Design the upper skin of the drone's left tail panel. Datum: the boom's axis at the panel's leading edge, with sizes up the panel and aft.

The section is constant: 230 mm chord, with the skin's inside 11.5 mm from the chord plane at 69 aft. A matching lower skin meets it in the chord plane at both edges. Inside it is glued to a foam core, to ribs, and to fittings that fill 9 mm at each end; it runs from 36 to 748 up the panel. A control surface runs from 167.4 to 722.6, and needs 2.4 mm free at each end. It turns by 25 degrees each way about a hinge 161 aft, and its nose has a radius of 7.4 mm. A plywood spar closes the panel ahead of it, with its rear face 150 aft. The main spar, a carbon tube of 12 x 10 mm, runs through core and ribs from fitting to fitting, 58 aft.

Air load is about 60 N over the panel. It stands in full sun. The tail sits far aft, so every gram counts. 100 a year.

The skin holds the shape, passes 60 N into foam and ribs, and shares the bending with the carbon tube. Held at both ends, the panel bears 60 x 0.712 / 8 = 5.3 N m. Even if the two skins took all of that, with a second moment of about 26,000 mm⁴ and their outside 12.4 mm from the chord plane, they would see 2.5 MPa, which ABS bears easily even when warm. So I form it from ABS sheet to 0.8 mm. Bare ABS turns brittle in the sun, so the outside is painted white, which also keeps it cooler. With about 0.12 m² of surface it weighs roughly 100 g, and 0.05 mm of paint adds about 9 g.

Split in the chord plane, the half shell has no undercut and lifts straight off its tool. It is formed over the tool, so its inside is the true face, and that is the face glued to core and ribs.

The opening for the control surface is routed afterwards, from 165 to 725, with R2.5 corners. Its edge lies 6 mm ahead of the hinge line. There the skin is about 7 mm above the chord plane, so its edge is 9.3 mm from the hinge and clears the 7.4 mm nose by nearly 2 mm at any angle. The edge also overhangs the spar's rear face by 5 mm. Beside the opening the skin keeps its full chord, to close the panel's ends.

The model, in CadQuery:

```python
"""Left tail upper skin."""

import math
import cadquery as cq

BOND = 0.18  # glue line between two half shells
TRIM_R = 2.5  # corners of routed openings
SKIN = 0.8  # of wing, tail and control surfaces
TAIL_CHORD, TAIL_HALF, TAIL_CREST = 230, 11.5, 0.3
TAIL_SKIN = (36, 748)
TAIL_HINGE_Y, RUDDERVATOR = 161, (165, 725)
COVE = 6


def rise(y):
    """How far the skin's inside stands off the chord plane."""
    v, c = y / TAIL_CHORD, TAIL_CREST
    return BOND / 2 + (TAIL_HALF * (v / c) ** 0.5 * ((1 - v) / (1 - c)) ** (0.5 * (1 - c) / c) if 0 < v < 1 else 0)


def spot(t):
    """From the leading edge (t = 0) to the trailing edge (t = 1), in steps that close up toward both."""
    y = TAIL_CHORD * (1 - math.cos(3 * t)) / (1 - math.cos(3))
    return cq.Vector(y, rise(y))


def outward(t):
    chord = (spot(t + 1e-4) - spot(t - 1e-4)).normalized()
    return cq.Vector(-chord.y, chord.x)


def skin_line(wall, count=28):
    """Points along the skin's inside and outside."""
    inside = [spot(k / count) for k in range(count + 1)]
    fore, aft = cq.Vector(-1, 0), cq.Vector(1, 0)
    ways = [fore, *(outward(k / count) for k in range(1, count)),
            outward(1 - 0.1 / count) + aft * 0.4, aft * (1 / 0.8)]  # the last two bevel the trailing edge
    return inside, [p + w * wall for p, w in zip([*inside, inside[-1]], ways)]


inside, outside = skin_line(SKIN)
upper = outside[-2::-1]

section = (
    cq.Workplane("YZ")
    .spline(inside, parameters=list(range(len(inside))))
    .lineTo(outside[-1].x, outside[-1].y)
    .lineTo(upper[0].x, upper[0].y)
    .spline(upper, parameters=list(range(len(upper))))
    .close()
    .val()
)

x0, x1 = TAIL_SKIN
stations = [x0 + (x1 - x0) * k / 4 for k in range(5)]
shell = cq.Solid.makeLoft([section.moved(cq.Location((x, 0, 0))) for x in stations])

# what is routed out of the skin for the ruddervator
opening = (
    cq.Workplane("XY", origin=(sum(RUDDERVATOR) / 2, TAIL_HINGE_Y - COVE + 60, 0))
    .box(RUDDERVATOR[1] - RUDDERVATOR[0], 120, 80)
    .edges("|Z")
    .fillet(TRIM_R)
)

result = cq.Workplane(obj=shell).cut(opening)
```
